- The foot of a scale that weighs a chemical reservoir. It carries a single-point load cell and the stop that protects the cell from overload.
- Datum: the centre of this part's top face; x along the cell, in mm.
- Load cell: 130 × 30 × 22, centred above, its underside at height 3. A spacer fills that gap at the fixed end, where two M6 × 35 screws come down through the cell at x −53, y ±7.5.
- The stop must catch the cell's free end at x 53 after 0.5 of travel. Full load uses about 0.2 of it.
- Below is a polypropylene pedestal, 130 × 60, with M6 threads at x 0, y ±21.
- Load: up to about 19 kg (estimate), acting at x 0.
- It stands in a spill tray, among acid and ammonia fumes.
- One per machine, 20 machines a year.

The load acts 53 mm from the cell's fixed end, so the cell twists its mounting with 186 N × 53 mm = 9.9 N·m. Polypropylene would creep under that and the 0.5 mm stop gap would drift. A steel plate takes the twist and leaves the pedestal only the weight. The cell and its stop share this one plate, so the gap between them doesn't depend on the plastic.

The plate is 130 × 60 × 10. Across the two cell screws about 48 of width remains, and the stress is 9900 / (48 × 10² / 6) = 12 MPa, very little for steel. The thickness also gives those screws 10 mm of thread. The stop is a set screw in a third M6 thread at x 53, so the gap can be adjusted.

The width lets the pedestal screws pass beside the cell. The plate is laser-cut from 316 stainless, drilled and tapped in a jig, then PTFE-coated against spills with its threads masked.

CAD program (OpenSCAD, mm):

```openscad
// Scale base. It carries both the cell and its overload stop, so that the cell's moment stays in steel and the plastic bears only the weight.

$fn = 96;

M6 = 6;
CLEAR_M6 = 6.6;  // clearance hole
WALL = 12;
LET_IN_R = 6;
CELL_L = 130;
CELL_W = 30;
CELL_X = 53;
CELL_Y = 7.5;
PEDESTAL = [-CELL_L / 2, CELL_L / 2, -CELL_W, CELL_W];
SCALE_BASE_T = 10;
SCALE_SCREWS = [[0, -21], [0, 21]];
eps = 0.01;

function span(panel) = [panel[1] - panel[0], panel[3] - panel[2]];

function cell_holes(end) = [for (side = [-1, 1]) [end * CELL_X, side * CELL_Y]];

// A centred plate under z = 0.
module board(panel, thickness = WALL, radius = 0) {
    translate([0, 0, -thickness])
        linear_extrude(thickness)
            offset(r = radius)
                offset(delta = -radius)
                    square(span(panel), center = true);
}

module drill(places, d, depth = WALL) {
    for (place = places)
        translate([place[0], place[1], -depth])
            cylinder(d = d, h = depth + eps);
}

difference() {
    board(PEDESTAL, SCALE_BASE_T, LET_IN_R);
    drill(concat(cell_holes(-1), [[CELL_X, 0]]), M6);
    drill(SCALE_SCREWS, CLEAR_M6);
}
```
